On the steering handle of a walk-along pallet truck, this raised cover carries the key switch and a small electronics card with a charge lamp. It sits on the flat front of the handle's plastic shell, over an opening 64 mm wide that runs from 75 to 151 mm above the handle's lower datum. On the centre line, the 22 mm key switch is at 92 mm and the 14 mm lamp at 132 mm. The card, 58 × 36 mm, is centred on the lamp, fixed from behind by two 3.5 mm tapping screws 48 mm apart, and its front face lies 3 mm above the shell's. The shell has screw bosses 28 mm either side at 66 mm, and 16 mm either side at 158 mm. Hands knock and lean on it daily; we make 300 a year.

Inside, the card needs bosses at a set height; outside, hands need a smooth hump without edges. Moulding gives both in one piece, with the colour right through, and the tool is small enough for this volume. ABS is tough enough for knocks and takes tapping screws.

The hump is 18 mm high and tapers from about 108 mm wide near its foot to about 73 mm near the top, so it covers the opening and all four shell bosses. Its sides slope 25°, which sheds knocks and frees the part from the mould; the crown's edge is rounded to 6 mm.

The crown is 3 mm thick, the sloping sides 2.7 mm and the walls of the screw wells 2.15 mm. At each fixing a well leads down to a floor on the shell's face, so short screws clamp solid plastic and their heads stay sunk. Two 7 mm bosses reach down from the crown and stop 3 mm above the shell, where the card belongs. Holes of 22.5 and 14.6 mm let switch and lamp through.

The model, in FreeCAD:

```python
"""Tiller panel."""

import math
import FreeCAD as App
import Part
from FreeCAD import Vector


def tan(a):
    return math.tan(math.radians(a))


def both(*half):
    """The corners of one side, followed by their mirror image in x."""
    return [*half, *((-c[0], *c[1:]) for c in reversed(half))]


HEAD_WALL = 3
HUMP = 18
KEY_AT = 92
CARD_AT = 132
CHARGE_LAMP_D = 14
PANEL_SCREWS = both((28, 66), (16, 158))
CARD_SCREWS = both((48 / 2, 0))
Z = Vector(0, 0, 1)


def outline(corners, z):
    """A wire at height z through corners (x, y, r), each rounded to its r."""
    points, ends = [Vector(x, y, z) for x, y, r in corners], []
    for k, p in enumerate(points):
        r = corners[k][2]
        a = (points[k - 1] - p).normalize()
        b = (points[(k + 1) % len(points)] - p).normalize()
        half = a.getAngle(b) / 2
        back = r / math.tan(half)
        crown = p + (a + b).normalize() * (r / math.sin(half) - r)
        ends.append((p + a * back, crown, p + b * back))
    edges = []
    for (start, crown, end), following in zip(ends, ends[1:] + ends[:1]):
        edges.append(Part.Arc(start, crown, end).toShape())
        edges.append(Part.LineSegment(end, following[0]).toShape())
    return Part.Wire(edges)


def inside(corners, by):
    """The corners that lie so far inside anticlockwise corners (x, y, r)."""
    points, out = [Vector(x, y, 0) for x, y, r in corners], []
    for k, p in enumerate(points):
        a = (p - points[k - 1]).normalize()
        b = (points[(k + 1) % len(points)] - p).normalize()
        q = p + Z.cross(a + b) * (by / (1 + a.dot(b)))
        out.append((q.x, q.y, corners[k][2] - by))
    return out


def bore(d, depth, *mouths):
    return [Part.makeCylinder(d / 2, depth, Vector(x, y, 0)) for x, y in mouths]


def boss(d, z0, z1, *places, draft=1):
    """Cones that are d across at z0 and widen toward z1."""
    return [Part.makeCone(d / 2, d / 2 + (z1 - z0) * tan(draft), z1 - z0, Vector(x, y, z0))
            for x, y in places]


def cushion(corners, deep, edge, draft):
    """A block that narrows upward, with its top edge rounded."""
    top = inside(corners, deep * tan(draft))
    block = Part.makeLoft([outline(corners, 0), outline(top, deep)], True, True)
    rim = [e for e in block.Edges if e.BoundBox.ZMin > deep - 0.01]
    return block.makeFillet(edge, rim)


def panel_body(inset=0):
    corners = inside(both((58, 44, 20), (34, 172, 15)), inset)
    body = cushion(corners, HUMP - inset, 6 - inset, 25)
    return body.cut(boss(7.4 + 1.4 * inset, HEAD_WALL - inset, HUMP, *PANEL_SCREWS))


card = [(x, CARD_AT + y) for x, y in CARD_SCREWS]
panel = panel_body().cut(panel_body(HEAD_WALL))
panel = panel.cut(bore(4, HEAD_WALL, *PANEL_SCREWS))
panel = panel.cut(boss(22.5, HUMP - 4, HUMP, (0, KEY_AT), draft=-1))
panel = panel.cut(boss(CHARGE_LAMP_D + 0.6, HUMP - 4, HUMP, (0, CARD_AT), draft=-1))
panel = panel.fuse(boss(7, 3, HUMP - 2, *card)).removeSplitter()
panel = panel.cut(boss(2.8, 3, HUMP - HEAD_WALL, *card, draft=-0.6))

result = panel
Part.show(result)
```
